A rotary table's 90 degree swing must end within ±0.02 degrees. At each end, an arm on the table meets a fixed, adjustable M5 bolt. Design the arm. Datum: table axis and tool face.

- Seat: a flat 19 mm from the axis, with two M2.5 threads 8 mm apart, 3.8 mm below the tool face and 6.2 deep.
- Bolt: square to the arm at the stop, 39 mm out, 5 mm below the tool face. Its tip is 10 mm from the arm's centre line, and trimming shifts it 1.4 mm either way.
- Keep clear of a fixed cover 6.5 mm below the tool face out to 21.5 mm radius, the housing 10 mm below, and an 8.5 mm screw head centred 30 mm out and 13.5 mm aside on the bolt's side.
- Nothing may rise above the tool face or reach beyond 52 mm radius.
- Torque against the bolt: 0.45 N m in a stall, 2 N m when tool screws are tightened there. Dry hall.
- 3,000 a year, two per table.

The same spot is struck on every swing, so I mill the arm from C45 flat bar, harden it to 45 HRC and nickel-plate it. The force is 0.45 / 0.039 = 11.5 N in a stall and 2 / 0.039 = 51 N at most; wear matters more than strength.

The root is 16 mm wide and 5.5 thick, which passes 0.5 mm above the cover. That thickness would meet only the upper part of the bolt's tip, so beyond the cover the arm steps down to 8.5 mm and covers the whole tip. It still clears the housing by 1 mm.

The head is round, 20 mm across, and centred 39.5 mm from the axis, so the bolt meets a smooth flank at any trim. The narrower root leaves room for the neighbouring screw head.

Two long M2.5 screws run through from the outer end, with their 4.5 mm heads sunk in 5 mm counterbores. The chamfer at the outer end is 0.5 mm, so 0.8 mm of metal remains above the counterbores, and 0.3 mm at their mouths. Counterbores of 5.8 mm would leave only 0.4 mm, and a 1 mm chamfer would cut into them. That would leave a feather edge, which can crack in hardening.

The model, in build123d:

```python
"""Arm. Its own origin lies on the top edge of the root, 19 mm from the table's axis and 0.5 mm below the tool face; x points outward.

ARM_TOP and ARM_SCREW_Z are heights above the housing's base, which lies 42 mm below the tool face.
"""

from build123d import *

WIDE = {2: 2.5, 2.5: 2.9, 3: 3.5, 5: 5.3, 15: 15.5}  # holes that are cut by laser or drilled in a jig
ARM_TOP = 41.5
ARM_L, ARM_W, ARM_ROOT_T, ARM_HEAD_T = 25, 16, 5.5, 8.5
ARM_HEAD_X, ARM_HEAD_D, ARM_BLEND, ARM_STEP_X, ARM_CHAMFER = 20.5, 20, 4, 14, 0.5
ARM_SCREWS, ARM_SCREW_Z, ARM_CBORE, ARM_GRIP = [-4, 4], 38.2, 5, 19.5  # 0.8 of wall stays above the counterbores, and 0.3 at the chamfer
ARM_SCREW_D = 2.5


def along_x(x, y=0, z=0, turn=0):
    """Lays a piece's z along +x, its x along +y."""
    return Pos(x, y, z) * Plane.YZ.location * Rot(0, 0, turn)


def arm_outline():
    """A straight root and a round head, whose flank meets the adjuster bolt."""
    with BuildSketch() as outline:
        Rectangle(ARM_HEAD_X, ARM_W, align=(Align.MIN, Align.CENTER))
        with Locations((ARM_HEAD_X, 0)):
            Circle(ARM_HEAD_D / 2)
        fillet(outline.vertices().filter_by_position(Axis.X, 1, ARM_HEAD_X), ARM_BLEND)
        split(bisect_by=Plane.YZ.offset(ARM_L), keep=Keep.BOTTOM)
    return outline.sketch


outline, drop = arm_outline(), ARM_HEAD_T - ARM_ROOT_T
with BuildPart() as arm:
    extrude(outline, ARM_HEAD_T, dir=(0, 0, -1))
    with BuildSketch(Plane.XZ):
        Polygon((0, -ARM_HEAD_T), (ARM_STEP_X + drop, -ARM_HEAD_T), (ARM_STEP_X, -ARM_ROOT_T), (0, -ARM_ROOT_T), align=None)
    extrude(amount=ARM_HEAD_D, both=True, mode=Mode.SUBTRACT)
    chamfer(arm.faces().sort_by(Axis.X)[-1].edges().filter_by(Axis.Y), ARM_CHAMFER)
    with Locations(*[along_x(ARM_L, y, ARM_SCREW_Z - ARM_TOP) for y in ARM_SCREWS]):
        CounterBoreHole(WIDE[ARM_SCREW_D] / 2, ARM_CBORE / 2, ARM_L - ARM_GRIP)

result = arm.part
```
